Design the sheet for the outer ring of a servo motor's stator, which closes the magnetic path behind twelve wound teeth and passes their torque, 4.4 N m at peak, to an aluminium housing. From the motor axis, the teeth are 4 mm wide and end at radius 25, every 30 degrees. Behind each coil its bobbin has a flat back at 24.55, 12.4 wide. A strip of insulation midway between teeth reaches 25.3. The finished ring is slid endwise over teeth and bobbins, and the strips follow. The housing's bore is 55 H6, and the ring must still grip in it at 110 °C. The stack is 50.4 long in 140 sheets, so 700,000 sheets are made a year; the field alternates at 400 Hz.

An unbroken ring can take a shrink fit, and it keeps the stator round. The sheet is 0.35 M270-35A with bonding varnish, stamped in a progressive die; the rim is ground on the whole stack, because the fit needs hundredths.

The rim is 55.09. Even with the bore at its largest and the rim at its smallest, 0.061 of grip is left. Aluminium outgrows steel by 55 x 9.8e-6 mm per kelvin, so it lets go near 133 °C.

Inside is a twelve-sided opening with flats at 24.6, 0.05 behind the bobbins, and corners of radius 1 that clear the insulation strips. At the corners the ring is thinnest, 2.1 mm. Notches 4.04 wide take the tooth ends with 0.02 on each side, room for adhesive. Each carries 4.4 / 0.025 / 12 = 15 N at peak.

CAD program (build123d, mm):

```python
"""Stator yoke lamination."""

import functools
import math
from build123d import *

SHEET = 0.35
TEETH = 12
STATOR_D = 55
SHRINK = 0.09
TOOTH_W = 4
STAR_D = 50
TOOTH_R = 0.2
YOKE_AT, SLOT_R, NOTCH_PLAY = 24.6, 1, 0.04
SLOT_ANGLE = 180 / TEETH


def teeth(width, diameter):
    """Twelve bars that run out from the axis to a circle."""
    with BuildSketch() as bars:
        with PolarLocations(0, TEETH // 2, angular_range=180):
            Rectangle(2 * diameter, width)
        Circle(diameter / 2, mode=Mode.INTERSECT)
    return bars.sketch


def flats(apothem):
    """A polygon with one side square to each tooth."""
    with BuildSketch() as polygon:
        RegularPolygon(apothem, TEETH, major_radius=False, rotation=SLOT_ANGLE)
    return polygon.sketch


def corners_at(sketch, radius):
    return sketch.vertices().filter_by(lambda v: abs(math.hypot(v.X, v.Y) - radius) < 1e-3)


@functools.cache
def yoke_opening():
    """A flat behind each bobbin, with a notch that takes the end of its tooth and so the torque."""
    with BuildSketch() as opening:
        add(flats(YOKE_AT))
        fillet(opening.vertices(), SLOT_R)
        add(teeth(TOOTH_W + NOTCH_PLAY, STAR_D + NOTCH_PLAY))
        fillet(corners_at(opening, (STAR_D + NOTCH_PLAY) / 2), TOOTH_R)
    return opening.sketch


with BuildPart() as lamination:
    with BuildSketch():
        Circle((STATOR_D + SHRINK) / 2)
        add(yoke_opening(), mode=Mode.SUBTRACT)
    extrude(amount=SHEET)

result = lamination.part
```
